Two side plates form a model helicopter's frame. This piece holds them apart at two free corners, and at the nose it also keeps the battery from sliding out.

Requirements:
- The plates' inner faces are 50 mm apart; each plate is 2 mm thick.
- One M3 × 8 screw comes through each plate, on the piece's axis.
- At the nose, the axis lies 4 mm ahead of the battery's front face and 2 mm above its underside. The battery is lifted over the piece to go in.
- A hard stop presses the battery against it with 115 N.
- Both places use the same piece: 2,000 a year.

Both jobs suit a plain round rod, 6 mm in diameter and 50 mm long. It is sawn from 6061-T6 bar, faced to length and tapped M3 at both ends, then anodised.

The axis is 4 mm from the battery, so a 3 mm radius leaves 1 mm for the battery to drop in behind. The top stands 5 mm above the battery's underside, enough for a lip that a hand can still lift the pack over. A round surface has no edge to cut the pack's sleeve.

Taking the 115 N at mid-span between simple supports, bending is 115 × 50 / 4 / 21.2 = 68 MPa, well inside the alloy's strength. The threads are 7.5 mm deep. An M3 × 8 screw through a 2 mm plate enters 6 mm, so it tightens on the plate before it bottoms. The middle stays solid, where bending is greatest.

CAD program (build123d, mm):

```python
"""Frame spacer."""

from typing import NamedTuple
from build123d import *

Z = Vector(0, 0, 1)
SIDES = (1, -1)
PITCH = {2: 0.4, 2.5: 0.45, 3: 0.5, 4: 0.7}  # metric coarse threads
EDGE = 0.3  # lead-in chamfers
INSIDE = 25  # half the room between the side frames


class Drilled(NamedTuple):
    """A hole: where it enters, the way it runs, its diameter and depth, and "clear", "reamed" or "tapped"."""
    at: tuple
    along: Vector
    d: float
    depth: float
    kind: str = "clear"
    blind: bool = False

    @property
    def core(self):
        return self.d - PITCH[self.d] if self.kind == "tapped" else self.d

    @property
    def core_depth(self):
        return self.depth + (3 * PITCH[self.d] if self.blind and self.kind == "tapped" else self.blind * 1.0)


def tapped(at, along, d, depth, blind=False):
    return Drilled(at, along, d, depth, "tapped", blind)


def drill(holes):
    for hole in holes:
        on_base = (Align.CENTER, Align.CENTER, Align.MIN)
        with Locations(Plane(origin=hole.at, z_dir=hole.along)):
            with Locations((0, 0, -0.3)):
                Cylinder(hole.d / 2, hole.depth + (0.3 if hole.blind else 0.6), align=on_base, mode=Mode.SUBTRACT)
            if hole.blind:
                Cylinder(hole.core / 2, hole.core_depth, align=on_base, mode=Mode.SUBTRACT)
                with Locations((0, 0, hole.core_depth)):
                    Cone(hole.core / 2, 0, 0.3 * hole.core, align=on_base, mode=Mode.SUBTRACT)


def stepped(outside, inside=(), edge=EDGE):
    """The half section (r, z) of a turned piece from rows (diameter, from z, to z), its outer corners chamfered."""
    inside = inside or [(0, outside[0][1], outside[-1][2])]
    corners = [(d / 2, z) for d, *ends in outside for z in ends] + [(d / 2, z) for d, *ends in inside for z in ends][::-1]
    section = []
    for before, here, after in zip(corners[-1:] + corners[:-1], corners, corners[1:] + corners[:1]):
        a, b = Vector(here) - Vector(before), Vector(after) - Vector(here)
        if here[0] > 0 and a.cross(b).Z > 0 and edge:
            size = min(edge, round(min(a.length, b.length) / 5, 1))
            ends = (Vector(here) - a.normalized() * size, Vector(here) + b.normalized() * size)
            section += [(round(p.X, 4), round(p.Y, 4)) for p in ends] if size else [here]
        else:
            section.append(here)
    return section


def spin(section, axis=Axis.Z, mode=Mode.ADD):
    """Revolves a half section (r, place along the axis) about z or x."""
    points = [(r, 0, z) if axis == Axis.Z else (z, r, 0) for r, z in section]
    revolve(Face(Wire.make_polygon(points)), axis, mode=mode)


FRAME_SPACER = stepped([(6, -INSIDE, INSIDE)])
FRAME_SPACER_HOLES = [tapped((0, 0, s * INSIDE), Z * -s, 3, 7.5, blind=True) for s in SIDES]
section = FRAME_SPACER
holes = FRAME_SPACER_HOLES

with BuildPart() as piece:
    spin(section)
    drill(holes)

result = piece.part
```
